Two stacked equipment cases, one with a display and one without, share this front cover for the right part of their faces. Seen from the front, x runs from the case's middle, y from mid-height, z toward the viewer, with the face at z = 0 (mm).
- Cover from the seam with the left cover, x 10.5, to the case's side, x 216.5; height 129.5.
- Sit on steel at z −38. It has M4 threads at (179, ±46) and a slot 1.9 wide, 14.6 high at (11.35, 12).
- Take M4×35 screws with 8 mm heads, sunk out of sight, kept captive by 7.5 mm push-on washers.
- Hold a display or grille, 85.5 wide, 95.5 high and 11 deep, centred at x 81.5; its two side hooks catch 11 behind the face.
- Carry a 51×6 label at (180.5, −57.3).
- Let cooling air through, hide the steel, resist flame.
- 6,000 a year.

At 6,000 a year a mould pays, so this is one piece in flame-retardant ABS with 2.4 mm outer walls and a 1.5 mm wall at the seam.

The air field is sixteen rows of bowed slats, 3.2 mm high at 7.75 mm pitch. A second row, 2.6 mm high, stands behind the gaps and hides most of the steel. Seen from the front, almost 1 mm stays free between the rows, so both mould halves draw straight and mesh between them, without slides. The slats stop short of a plain pad for the label.

The opening is 86 × 96 mm, with a wall 11 mm deep for the insert's hooks to catch behind, and ledges at top and bottom.

The two screws sit in wells 8.8 mm wide and 9 mm deep. Behind each floor a bore runs on to the rim, with room for the washer that keeps the screw. A tongue at the seam enters the steel's slot and locates that edge, where there are no screws.

The part in CadQuery (millimetres):

```python
"""Right bezel."""

import math

import cadquery as cq

WIDTH = 433
HEIGHT = 129.5
BEZEL_D = 38
T = 1.2
CLEAR = {3: 3.4, 4: 4.5, 5: 5.5}  # clearance holes
WALL, SEAM_WALL, DRAFT = 2.4, 1.5, 0.5
SEAM_X, SEAM_GAP = 10.5, 0.2
COLUMN, ROW, ROWS = 27, 7.75, 16
SLAT_H, BACK_SLAT_H, SLAT_D, BOW = 3.2, 2.6, 3, 1.6
SLAT_Z, BACK_SLAT_Z, RIB_Z, RIB, WIDE_RIB = -0.5, -6, -1.7, 1.3, 4.2
LOUVRE_D = SLAT_D - BACK_SLAT_Z
FIELD_X, FIELD_Y, FIELD_BORDER = 205.5, ((ROWS - 1) * ROW + SLAT_H) / 2, 2
WELL_X, WELL_D, WELL_Z = 179, 8.8, -9
WELLS = [(WELL_X, -46), (WELL_X, 46)]
LABEL_PAD_X, LABEL_PAD_Y, LABEL, LABEL_W, LABEL_H = WELL_X - COLUMN, -6.5 * ROW - SLAT_H / 2, (180.5, -57.3), 51, 6
HOOK_W = 14
HOOK_L = 6
TONGUE_Y = 12
CATCH_Z = -BEZEL_D - T - 0.05
BARB_SLOPE = 1
POD_X = 81.5
OPENING_W = 86
OPENING_H = 96
OPENING_D = 11
# left end and number of columns of each unbroken run of slats
RIGHT_RUNS = [(SEAM_X + 1, 1), (POD_X - 1.5 * COLUMN, 3), (WELL_X - 2 * COLUMN, 3)]
MIDDLE_RIBS, WIDE_RIBS = [-COLUMN / 2, COLUMN / 2], [s * (OPENING_W / 2 - 0.8) for s in (-1, 1)]


def bars(points, x, y, z0, z1):
    """Drafted rectangular prisms, which are true to size at z0 and narrow toward z1."""
    return cq.Workplane("XY", origin=(0, 0, z0)).pushPoints(points).rect(x, y).extrude(z1 - z0, taper=DRAFT)


def pins(points, d, z0, z1):
    """Drafted round pins, which are true to size at z0 and narrow toward z1."""
    return cq.Workplane("XY", origin=(0, 0, z0)).pushPoints(points).circle(d / 2).extrude(z1 - z0, taper=DRAFT)


def web(points, x, y, back=-LOUVRE_D):
    """Ribs between the slats. Both halves of the mould form them, so they are drafted both ways."""
    return bars(points, x, y, BACK_SLAT_Z, RIB_Z).union(bars(points, x, y, BACK_SLAT_Z, back))


def slats(rows, height, crest):
    """Rows of bowed slats."""
    section = cq.Workplane("XZ", origin=(0, HEIGHT / 2, 0))
    for x, columns in RIGHT_RUNS:
        section = section.moveTo(x, crest - SLAT_D).lineTo(x, crest - BOW)
        for k in range(columns):
            section = section.threePointArc(
                (x + (k + 0.5) * COLUMN, crest), (x + (k + 1) * COLUMN, crest - BOW)
            )
        section = section.lineTo(x + columns * COLUMN, crest - SLAT_D).close()
    spaces = cq.Workplane("XY").rarray(1, ROW, 1, rows).rect(WIDTH, height).extrude(-LOUVRE_D)
    return section.extrude(HEIGHT).intersect(spaces)


# Outer limits in x of the bezel, at its rim
seam, end = SEAM_X + SEAM_GAP / 2, WIDTH / 2

field = (
    cq.Workplane("XY")
    .polyline([
        (SEAM_X + FIELD_BORDER, -FIELD_Y),
        (LABEL_PAD_X, -FIELD_Y),
        (LABEL_PAD_X, LABEL_PAD_Y),
        (FIELD_X, LABEL_PAD_Y),
        (FIELD_X, FIELD_Y),
        (SEAM_X + FIELD_BORDER, FIELD_Y),
    ])
    .close()
    .extrude(-LOUVRE_D)
)

# locating tongue
tip = -BEZEL_D - HOOK_L
tongue = (
    cq.Workplane("XZ", origin=(seam, TONGUE_Y + (HOOK_W + 1) / 2, 0))
    .polyline([
        (0, -BEZEL_D),
        (0, CATCH_Z - BARB_SLOPE - 0.4),
        (0.3, tip),
        (SEAM_WALL - 0.1, tip),
        (SEAM_WALL, -BEZEL_D),
    ])
    .close()
    .extrude(HOOK_W + 1)
    .intersect(bars([(seam, TONGUE_Y)], 40, HOOK_W, -BEZEL_D, tip))
)

cavity = bars(
    [((seam + SEAM_WALL + end - WALL) / 2, 0)],
    end - seam - SEAM_WALL - WALL, HEIGHT - 2 * WALL, -BEZEL_D, -WALL,
)
shell = (
    cq.Workplane("XY", origin=((seam + end) / 2, 0, -BEZEL_D))
    .rect(end - seam - 2 * 1.2, HEIGHT - 2 * 1.2)
    .offset2D(1.2)
    .extrude(BEZEL_D, taper=DRAFT)
    .faces(">Z").edges().fillet(0.6)
    .cut(cavity)
    .cut(field)
    .union(tongue)
)

label = cq.Workplane("XY", origin=(*LABEL, 0)).rect(LABEL_W, LABEL_H).extrude(-0.3)

# Bowed slats that fill the field, and a second row behind their gaps, on upright ribs
ribs = [SEAM_X + FIELD_BORDER, *[POD_X + x for x in MIDDLE_RIBS], WELL_X - COLUMN, WELL_X, FIELD_X]
louvres = (
    slats(ROWS, SLAT_H, SLAT_Z)
    .union(slats(ROWS - 1, BACK_SLAT_H, BACK_SLAT_Z))
    .intersect(field)
    .union(web([(x, 0) for x in ribs], RIB, HEIGHT - WALL))
)

# The opening widens toward the front
flare = 2 * OPENING_D * math.tan(math.radians(DRAFT))
opening = bars([(POD_X, 0)], OPENING_W + flare, OPENING_H + flare, 0, -OPENING_D)

# ledges for the insert
ledges = (
    cq.Workplane("XY", origin=(POD_X, 0, -OPENING_D))
    .pushPoints([(0, s * (OPENING_H + RIB - 2.5) / 2) for s in (-1, 1)])
    .rect(60, RIB + 2.5)
    .extrude(-2)
)

well_holes = (
    cq.Workplane("XY", origin=(0, 0, WELL_Z))
    .pushPoints(WELLS)
    .circle(CLEAR[4] / 2)
    .extrude(-WALL)
)

result = (
    shell
    .cut(label)
    .union(louvres)
    .union(web([(POD_X + x, 0) for x in WIDE_RIBS], WIDE_RIB, HEIGHT - WALL))
    .union(web([(POD_X, 0)], OPENING_W + 2 * SEAM_WALL, OPENING_H + 2 * SEAM_WALL, -OPENING_D))
    .cut(opening)
    .union(ledges)
    .union(pins(WELLS, WELL_D + 3.4, BACK_SLAT_Z, RIB_Z))
    .union(pins(WELLS, WELL_D + 3.4, BACK_SLAT_Z, -BEZEL_D))
    .cut(pins(WELLS, WELL_D, 0, WELL_Z))
    .cut(pins(WELLS, WELL_D - 0.4, -BEZEL_D, WELL_Z - WALL))
    .cut(well_holes)
)
```
